Four live terminals must be held off the bare steel back of a trunking end, at 500 V. Take the gland's face as zero along the run, and mid-height as zero across it. The terminals' round barrels, 11 mm across, have their axes 13.75 mm in front of the steel at ±7.5 and ±22.5 mm, from 16 to 35.8 mm. Behind them comes cable of 8.9 mm. The barrels come crimped, to be laid in from the front at one end of the product and slid in along the run at the other, and the crimp's dents must stay free. A cover closes over them later; its partitions, 2 mm thick, at 0, ±15 and ±30 mm, end 2 mm above the steel. Two hexagonal pillars, 8 mm across flats, stand at 6 mm along and ±32 mm. Plugging in pushes each terminal back towards the gland with up to 50 N, which this part shares with the cover. The space ends at 44 mm. Quantity: 10,000 a year.

The part is an insulating floor with seats, so I mould it in PA6-GF30 V0: plate from the cavity, seats from the core, no slides.

The plate is 44 x 64 mm and 2 mm thick, which fills the gap under the cover's partitions. Half-round notches in its top and bottom edges fit the pillars and locate it.

Each terminal gets two saddles, 2.4 mm long, centred at 16 and 34 mm. That leaves 15.6 mm between them for the crimp. They stop 2 mm short of the barrel's axis, so the barrel drops in from the front.

The rear half of the first saddle is bored 9 mm instead of 11 mm. This makes a shoulder behind the barrel that takes the push. With the cover's matching half, about 23 mm² bears, so 50 N gives roughly 2 MPa.

CAD program (build123d, mm):

```python
"""Terminal base. The gland's face is at x = 33 and the steel's at y = 12.75; the front is towards -y."""

from math import cos, pi
from build123d import *

DEPTH = 27.5
BACK = DEPTH / 2
DRAFT = 0.5
SIDES = (1, -1)


def pair(x, z):
    return [(x, side * z) for side in SIDES]


WAY_PITCH = 15
WAYS = [WAY_PITCH * k for k in (1.5, 0.5, -0.5, -1.5)]
CORE_D = 8.9  # 25 mm2 of fine tinned strands in halogen-free silicone for 180 C
SHEET = 1
WEB = BACK - SHEET
GLAND_END = 33
POST_X = 39
POST_Z = 32
POST_AF = 8
POST_SEAT = POST_AF / cos(pi / 6) + 0.2
BLOCK_END = 77
TAIL_H = 64
BASE_T = 2
TUBE_D = 11
TUBE_L = 47
TUBE_X, TUBE_Y = 49, -1
SADDLE_T, SADDLE_X = 2.4, (TUBE_X, 67)  # on each side of the crimp


def across(x):
    """The plane across the run: sketch x is y, sketch y is z."""
    return Plane.YZ.offset(x)


def facing(y):
    """The plane that looks to the front: sketch x is x, sketch y is z."""
    return Plane.XZ.offset(-y)


def panels(y, width, height, places, radius=0):
    """Rectangles that look to the front."""
    with BuildSketch(facing(y)) as outline:
        with Locations(places):
            RectangleRounded(width, height, radius) if radius else Rectangle(width, height)
    return outline.sketch


def discs(y, diameter, places):
    with BuildSketch(facing(y)) as outline:
        with Locations(places):
            Circle(diameter / 2)
    return outline.sketch


def way_holes(x, diameter, y=TUBE_Y):
    with BuildSketch(across(x)) as holes:
        with Locations([(y, z) for z in WAYS]):
            Circle(diameter / 2)
    return holes.sketch


def terminal_seats(y, width):
    """Two saddles for each terminal, on a floor at y; a shoulder in the first closes round the core and takes the push of plugging in"""
    way = 1 if y > TUBE_Y else -1
    with BuildPart() as seats:
        extrude(panels(y, SADDLE_T, width, [(x, z) for x in SADDLE_X for z in WAYS]), y - TUBE_Y - 2 * way, taper=DRAFT)
        extrude(way_holes(TUBE_X, TUBE_D), TUBE_L, mode=Mode.SUBTRACT)
        extrude(way_holes(0, CORE_D + 0.1), TUBE_X, mode=Mode.SUBTRACT)
    return seats.part


with BuildPart() as base:
    extrude(panels(WEB - BASE_T, BLOCK_END - GLAND_END, TAIL_H, [((GLAND_END + BLOCK_END) / 2, 0)], 1), -BASE_T, taper=DRAFT)
    extrude(discs(WEB, POST_SEAT, pair(POST_X, POST_Z)), BASE_T, mode=Mode.SUBTRACT)
    add(terminal_seats(WEB - BASE_T, TUBE_D + 1))

result = base.part
```
